Left suspension beam of a serving robot, carrying a drive wheel and a front caster. It rocks 5 degrees each way. Datum, seen from the front: x left from the robot's middle, y rearward from the wheel axle, z from the floor, in mm.

- Pivot: 10 mm pin, y −95, z 62; flanged bushes, 12 outside with 1 mm flanges; ears 52.6 apart about x 150.
- Caster: plate 58 square, holes for M5 on a 44 square, centre x 165, y −185, top face z 86.
- Axle: 14.8 diameter, flats 12 apart above and below, axis z 70, held from x 125 to 161. A cap, 42 long, closes it from above with M6 screws on 20 x 26.
- Damper: eye 25.6 wide, 6 mm pin, x 143, y −48, z 62.
- Rebound buffer: 20 across, x 143, y 44, top z 56.

Loads: 334 N at the pivot, 1,000 N in a shock; 10 N m from the motor. 3,000 a year.

Five interfaces on one stepped beam, 3,000 times a year, justify a die. I cast it in A380 and machine only what must fit.

The die parts along the beam's back, which falls from the caster's pad at z 106 to the arm at z 73. All pockets open downward with 2 degrees of draft, leaving ribs and a 4 mm roof.

The arm is about 36 mm wide, as long as the axle's hold. At the pivot it widens to 50 mm, so the bushes stand far apart and resist twisting. Their flanges bring it to 52 mm between the ears.

The axle lies in a milled groove 14.9 mm wide whose floor, at z 64, supports the lower flat; this takes the motor's torque. Below it are 19 mm of ribbed depth; beside it the beam is tapped for the cap's M6 screws. The caster's pad is 20 mm thick for its M5 threads. A window takes the damper's eye, and a tail reaches over the rebound buffer.

The part in CadQuery (millimetres):

```python
"""Rocker left. Here x runs to the right, seen from the front, so the finished part lies at negative x; y and z are the brief's."""

import math
import cadquery as cq

SIDES = (1, -1)
PIVOT_Y, PIVOT_Z = -95, 62  # of the bogies
WHEEL_D = 140
AXLE_Z = WHEEL_D / 2
CASTER_X, CASTER_Y = 165, -185
CASTER_H = 86
CASTER_PLATE = 58
CASTER_HOLES = 44
ROCKER_X, ROCKER_B, ROCKER_H, ROCKER_WALL = 143, 36, 22, 4  # the arm that carries the axle
ROCKER_TOP, SADDLE_Z, CASTER_PAD_TOP = PIVOT_Z + ROCKER_H / 2, 45, CASTER_H + 20
ROCKER_RAMP = (-158, -60)  # where its back falls from the caster's pad to the arm
PIVOT_B = 50
BUSH_D = 12
PIVOT_X = ROCKER_X + (PIVOT_B - ROCKER_B) / 2
DAMPER_Y = -48
DAMPER_PIN = 6
CHEEK_MILL, FORK_SPAN = 16, (PIVOT_Y - 25, PIVOT_Y + 22)
CHEEKS = [(-1, ROCKER_X - ROCKER_B / 2, FORK_SPAN[0], -9), (1, ROCKER_X + ROCKER_B / 2, DAMPER_Y - 6, 9), (1, PIVOT_X + PIVOT_B / 2, *FORK_SPAN)]
REBOUND_Y = 44
BLOCK_L = 42
BLOCK_HOLES = (20, 26)
AXLE_FLATS = 12
GROOVE_W = 14.9


def tan(degrees):
    return math.tan(math.radians(degrees))


def oblong(u0, u1, v0, v1, radius=0):
    return [(u0, v0, radius), (u1, v0, radius), (u1, v1, radius), (u0, v1, radius)]


def turning(corners):
    return math.copysign(1, sum(a[0] * b[1] - a[1] * b[0] for a, b in zip(corners, [*corners[1:], corners[0]])))


def shifted(before, corner, after, by):
    """The corner after both its sides have moved to their left."""
    a, b = ((cq.Vector(*q[:2]) - cq.Vector(*p[:2])).normalized() for p, q in ((before, corner), (corner, after)))
    move = cq.Vector(-a.y - b.y, a.x + b.x) * (by / (1 + a.dot(b)))
    radius = max(corner[2] - by * math.copysign(1, a.cross(b).z), 0.4) if corner[2:] and corner[2] else 0
    return corner[0] + move.x, corner[1] + move.y, radius


def inset(corners, by):
    return [shifted(corners[k - 1], p, corners[(k + 1) % len(corners)], by * turning(corners)) for k, p in enumerate(corners)]


def outline(corners):
    """A sketch through corners (u, v) or (u, v, radius)."""
    points = [p[:2] for p in corners[::int(turning(corners))]]
    sketch = cq.Sketch().polygon([*points, points[0]])
    for p in corners:
        if p[2:] and p[2]:
            sketch = sketch.vertices(cq.selectors.NearestToPointSelector((p[0], p[1], 0))).fillet(p[2]).reset()
    return sketch


def drafted(corners, start, end, draft):
    """The outline at start, drawn in by the draft angle on its way to end."""
    far = outline(inset(corners, abs(end - start) * tan(draft)))
    return (
        cq.Workplane("XY", origin=(0, 0, start))
        .placeSketch(outline(corners), far.moved(cq.Location(cq.Vector(0, 0, end - start))))
        .loft(ruled=True)
    )


def across(corners):
    """A side outline (y, z), through the whole right half of the robot."""
    return cq.Workplane("YZ").placeSketch(outline(corners)).extrude(350)


def fore_and_aft(half):
    return [*half, *((p[0], -p[1], *p[2:]) for p in reversed(half))]


def under_rocker_back(wall=0):
    """All that lies under the rocker's back, along which its die parts."""
    return across(inset([(-300, 0), (-300, CASTER_PAD_TOP), (ROCKER_RAMP[0], CASTER_PAD_TOP, 8), (ROCKER_RAMP[1], ROCKER_TOP, 8), (150, ROCKER_TOP), (150, 0)], wall))


def cast_pocket(plan, roof=ROCKER_WALL):
    """Open toward the rocker's underside; its roof follows the back."""
    (front, rear), first = ROCKER_RAMP, min(p[1] for p in plan)
    top = ROCKER_TOP + (CASTER_PAD_TOP - ROCKER_TOP) * min(max((rear - first) / (rear - front), 0), 1)
    return (
        drafted([(*p[:2], 2) for p in plan], top - roof + 1, SADDLE_Z - 1, -2)
        .intersect(under_rocker_back(roof))
        .faces(">Z").edges().fillet(1.2)
    )


def rocker_casting():
    """The right bogie's beam: the caster's pad, the pivot, a window for the damper's eye, the axle's saddle on four ribs, and a tail over the rebound buffer.
    It shares what the pivot bears between the caster and the drive wheel, so the tyre's grip grows with the payload."""
    stock, wall, lug, saddle = 2, 5, 7.2, BLOCK_L / 2 - 1
    inner, outer, hub = ROCKER_X - ROCKER_B / 2, ROCKER_X + ROCKER_B / 2, PIVOT_X + PIVOT_B / 2
    pad, y, room = CASTER_PLATE / 2 + 0.5, CASTER_Y, ROCKER_B / 2 - wall
    nose, heel, neck, tail, low = y - pad, y + pad, PIVOT_Y - 14, REBOUND_Y + 14, ROCKER_TOP - ROCKER_H
    under_axle = ROCKER_TOP - AXLE_Z + AXLE_FLATS / 2 + ROCKER_WALL

    def in_arm(x, half, *span):
        return oblong(ROCKER_X + x - half, ROCKER_X + x + half, *span, 2)

    rocker = (
        drafted([(inner - stock, tail, 5), (inner - stock, neck - 12, 30), (CASTER_X - pad, heel, 30), (CASTER_X - pad, nose, 7), (CASTER_X + pad, nose, 7), (CASTER_X + pad, heel, 20),
                 (hub + stock, neck - 18, 20), (hub + stock, PIVOT_Y + 14, 12), (outer + stock, DAMPER_Y - 14, 12), (outer + stock, tail, 5)], CASTER_PAD_TOP + 1, SADDLE_Z - 1, 1.5)
        .intersect(under_rocker_back())
        .cut(across([(nose - 5, 0), (nose - 5, CASTER_H), (heel + 6, CASTER_H, 12), (neck, low, 12), (PIVOT_Y + 22, low), (-saddle, SADDLE_Z), (saddle, SADDLE_Z, 4),
                     (saddle + 14, PIVOT_Z - 4, 8), (tail + 5, PIVOT_Z), (tail + 5, 0)]))
    )
    pockets = [cast_pocket([(CASTER_X + s * u, y + v) for u, v in fore_and_aft([(2.2, 25), (11, 25), (25, 11)])]) for s in SIDES]
    for s, edge in zip(SIDES, (hub - wall, inner + wall)):
        pockets.append(cast_pocket([(CASTER_X + s * 2.6, heel), (CASTER_X + s * (pad - 7) - 1, heel), (edge, neck - 15), (edge, neck - 2), (PIVOT_X + s * 2.8, neck - 2)]))
    pockets += [
        cast_pocket(oblong(inner + lug, hub - lug, neck + 4, PIVOT_Y + 10)),
        cast_pocket([(inner + wall, PIVOT_Y + 15), (hub - lug - 1, PIVOT_Y + 15), (outer - wall - 1, DAMPER_Y - 16), (inner + wall, DAMPER_Y - 16)]),
        drafted(in_arm(0, room, DAMPER_Y - 11, DAMPER_Y + 11), ROCKER_TOP + 2, SADDLE_Z - 1, -2),
    ]
    pockets += [cast_pocket(in_arm(0, room, *span)) for span in ((DAMPER_Y + 16, -saddle), (saddle, tail + 10))]
    pockets.append(cast_pocket(in_arm(0, 2.2, 6 - saddle, saddle - 6), under_axle))
    pockets += [cast_pocket(in_arm(s * BLOCK_HOLES[0] / 2, 2.2, -6.5, 6.5), under_axle) for s in SIDES]
    pockets += [cast_pocket(in_arm(0, 2.6, *sorted((s * (GROOVE_W / 2 + 2.8), s * (saddle - 4.5))))) for s in SIDES]
    for pocket in pockets:
        rocker = rocker.cut(pocket)
    return rocker


def rocker_bores():
    """Place on the outer cheek, and size: for the bushes, and for the damper's pin."""
    return [((x + width / 2, y, PIVOT_Z), d) for x, y, d, width in ((PIVOT_X, PIVOT_Y, BUSH_D, PIVOT_B), (ROCKER_X, DAMPER_Y, DAMPER_PIN + 0.1, ROCKER_B))]


def make_rocker_right():
    rocker = rocker_casting()
    for s, x, start, end in CHEEKS:
        mill = (
            cq.Workplane("XY", origin=(x + s * CHEEK_MILL / 2, (start + end) / 2, 0))
            .slot2D(end - start + CHEEK_MILL, CHEEK_MILL, 90)
            .extrude(200)
        )
        rocker = rocker.cut(mill)
    for place, d in rocker_bores():
        rocker = rocker.copyWorkplane(cq.Workplane("YZ", origin=place)).hole(d)
    for s in SIDES:
        mouth = cq.Vector(PIVOT_X + s * PIVOT_B / 2, PIVOT_Y, PIVOT_Z)
        rocker = rocker.cut(cq.Workplane(obj=cq.Solid.makeCone((BUSH_D + 1) / 2, (BUSH_D - 1) / 2, 1, mouth, cq.Vector(-s, 0, 0))))
    rocker = rocker.cut(across(oblong(-GROOVE_W / 2, GROOVE_W / 2, AXLE_Z - AXLE_FLATS / 2, ROCKER_TOP + 1)))  # holds the axle square to the cheeks
    return (
        rocker
        .copyWorkplane(cq.Workplane("XY", origin=(ROCKER_X, 0, ROCKER_TOP)))
        .rarray(*BLOCK_HOLES, 2, 2)
        .hole(6)
        .copyWorkplane(cq.Workplane("XY", origin=(CASTER_X, CASTER_Y, CASTER_PAD_TOP)))
        .rarray(CASTER_HOLES, CASTER_HOLES, 2, 2)
        .hole(5)
    )


result = make_rocker_right().mirror("YZ")
```
